Design a folding blade for a drone's two-bladed propeller that turns clockwise, seen from above.

Datum: the blade's pivot axis, parallel to the rotor's axis and 19.75 mm from it.
- The propeller is 457 mm across, so the tip lies 208.75 mm from the pivot.
- The blade swings on a steel bush 6 mm across, between two flat washers 6 mm apart.
- The hub's block ends 8.75 mm from the pivot and must not stop the swing from folded to spread.
- Thrust: 9.8 N a blade at 4,200 rpm for long periods, 19.5 N at 5,900 rpm for short ones.
- The blade is flung out by its own rotation, and its eye carries that pull.
- Rain, sun, -10 to 40 °C.
- Blades are replaced after knocks, so they must be cheap.
- 12,000 a year of this hand.

Cheap replacement at 12,000 a year points to injection moulding, in glass-filled nylon for stiffness.

The eye is 17 mm across, which clears the hub's block by 0.25 mm, and 6 mm thick, with a 6.2 mm hole. A blade of about 21.6 g (15.9 cm³ at 1.36 g/cm³), centred 99 mm from the shaft, pulls with 0.0216 × 0.099 × 618² = 820 N at 5,900 rpm. Beside the hole that is 820 / 65 mm² = 13 MPa on average. The edge of the hole sees several times as much, so this is the place to spin-test.

The blade is broadest, 38 mm, at 46 mm from the pivot. Its pitch falls from 20° there to 9° at the tip, because the tip moves faster. Thickness falls from about 6 mm near the root to 1.4 mm at the tip.

Sections are laid out along the rotor's axis, so the blade draws straight from the mould. The trailing edge keeps a land 0.8 mm thick.

The model, in CadQuery:

```python
"""Blade CW."""

import math
import cadquery as cq

PROP_D = 457
BLADE_PIVOT = 19.75
BLADE_ROOT_T = 6
BLADE_ROOT_R = 8.5
BLADE_BUSH_D = 6
BLADE_L = PROP_D / 2 - BLADE_PIVOT
BLADE_ROWS = [(5, 6, -6, 4, 0, -0.6), (12, 8, -8, 5.2, 2, -0.8), (19, 10.5, -11.5, 6, 7, -0.6), (27, 12.4, -16, 5.4, 14, 1), (35, 13.8, -20.5, 4.6, 18.5, 2.8),
              (46, 14.2, -24, 4.1, 20, 4.5), (60, 14, -23.5, 3.8, 19, 5.6), (90, 13, -21, 3.4, 16.5, 7), (120, 11.8, -18, 3, 14.5, 8.2),
              (150, 10.6, -15, 2.5, 12.5, 9), (180, 9.3, -11.8, 2.1, 11, 9.6), (200, 8.4, -9.6, 1.8, 10, 10), (BLADE_L, 7.5, -8.6, 1.4, 9, 12)]
BLADE_EDGE = 0.8  # the trailing edge's land


def tan(degrees):
    return math.tan(math.radians(degrees))


def chord(row, u):
    """The point of a blade section's chord line at u: 0 is the leading edge, 1 the trailing edge."""
    x, lead, trail, _, pitch, rise = row
    y = lead + (trail - lead) * u
    return cq.Vector(x, y, rise + y * tan(pitch))


def aerofoil(row):
    """A blade section. Its thickness is measured along the rotor's axis, so that it draws from the mould."""
    steps = [1 - math.cos(math.pi * k / 16) for k in range(1, 9)]
    depth = [10 * (row[3] - 0.3 * BLADE_EDGE) * (0.2969 * u**0.5 - 0.126 * u - 0.3516 * u**2 + 0.2843 * u**3 - 0.1036 * u**4) + BLADE_EDGE * u for u in steps]
    upper, lower = ([chord(row, u) + cq.Vector(0, 0, share * t) for u, t in zip(steps, depth)] for share in (0.68, -0.32))
    skin = cq.Edge.makeSpline([*upper[::-1], chord(row, 0), *lower], parameters=list(range(17)))
    return cq.Wire.assembleEdges([skin, cq.Edge.makeLine(lower[-1], upper[-1])])


def make_blade_ccw():
    outline = [(0, -BLADE_ROOT_R), (10, 0.9 - BLADE_ROOT_R), (22, -2.6), (22, 1.6), (10, BLADE_ROOT_R - 0.9), (0, BLADE_ROOT_R), (0, -BLADE_ROOT_R)]
    root = (
        cq.Sketch()
        .circle(BLADE_ROOT_R)
        .polygon(outline)
        .circle((BLADE_BUSH_D + 0.2) / 2, mode="s")
        .clean()
    )
    skin = cq.Solid.makeLoft([aerofoil(row) for row in BLADE_ROWS])
    return (
        cq.Workplane("XY", origin=(0, 0, -BLADE_ROOT_T / 2))
        .placeSketch(root)
        .extrude(BLADE_ROOT_T)
        .union(cq.Workplane(obj=skin))
    )


result = make_blade_ccw().mirror("XZ")
```
